On a restaurant robot's 8 inch touch screen, a gap shows between the glass and its housing. We want a neat black frame there that also shields the edge of the glass from trays and cutlery.

The glass is 196 × 118 mm, with R4 corners, and 1.8 mm thick. It lies centred in a recess of the housing, 213 × 133 mm with R10.5 corners and 2 mm deep; glass and frame rest on the same floor. Fingers swipe right up to the edge of the glass, and the screen is wiped many times a day. No screws may show. Plan for 1,000 a year.

The frame has to fill a band 8.5 mm wide at the sides and 7.5 mm at top and bottom. I leave 0.25 mm of play to the glass and to the recess, so that it drops in without forcing either.

It is 3 mm thick. That puts its face 1.2 mm above the glass and 1 mm above the housing's rim, so a sliding tray meets plastic before the edge of the glass. All upper edges are rounded to R1 for fingers and cloths.

It is injection moulded in black PC-ABS, which is tougher than plain ABS in so slender a ring. A polished tool gives the finished surface, with no paint to wear off under wiping. The edge gate sits at the bottom, where the recess hides its mark. Walls square to the back would drag in the tool, so the inner and outer walls have 1° of draft and the frame narrows toward its face. That takes less than 0.04 mm off each wall over the 2 mm below the rounding, so the play to glass and recess is 0.25 mm at the floor and stays under 0.3 mm up to there.

Tape under the flat back holds the frame, so there are no clips or bosses to sink the visible face.

The model, in FreeCAD:

```python
"""Screen bezel."""

import math

import FreeCAD as App
import Part
from FreeCAD import Vector

WALL = 3
DRAFT = 1
POD_SIZE = (220, 140)
POD_R = 14
POD_RIM = 3.5
GLASS_SIZE = (196, 118)


def rounded(size, radius, grow=0.0, z=0.0):
    x = size[0] / 2 + grow
    y = size[1] / 2 + grow
    r = radius + grow
    up = Vector(0, 0, 1)
    return Part.Wire([
        Part.makeLine(Vector(x, -y + r, z), Vector(x, y - r, z)),
        Part.makeCircle(r, Vector(x - r, y - r, z), up, 0, 90),
        Part.makeLine(Vector(x - r, y, z), Vector(-x + r, y, z)),
        Part.makeCircle(r, Vector(-x + r, y - r, z), up, 90, 180),
        Part.makeLine(Vector(-x, y - r, z), Vector(-x, -y + r, z)),
        Part.makeCircle(r, Vector(-x + r, -y + r, z), up, 180, 270),
        Part.makeLine(Vector(-x + r, -y, z), Vector(x - r, -y, z)),
        Part.makeCircle(r, Vector(x - r, -y + r, z), up, 270, 360),
    ])


# both walls lean into the frame, so that it leaves the tool face last
lean = WALL * math.tan(math.radians(DRAFT))
outer = Part.makeLoft([
    rounded(POD_SIZE, POD_R, -POD_RIM - 0.25),
    rounded(POD_SIZE, POD_R, -POD_RIM - 0.25 - lean, WALL),
], True, True)
opening = Part.makeLoft([
    rounded(GLASS_SIZE, 4, 0.25),
    rounded(GLASS_SIZE, 4, 0.25 + lean, WALL),
], True, True)
part = outer.cut(opening)
part = part.makeFillet(1, [e for e in part.Edges if e.CenterOfMass.z > WALL - 0.01])

result = part
Part.show(result)
```
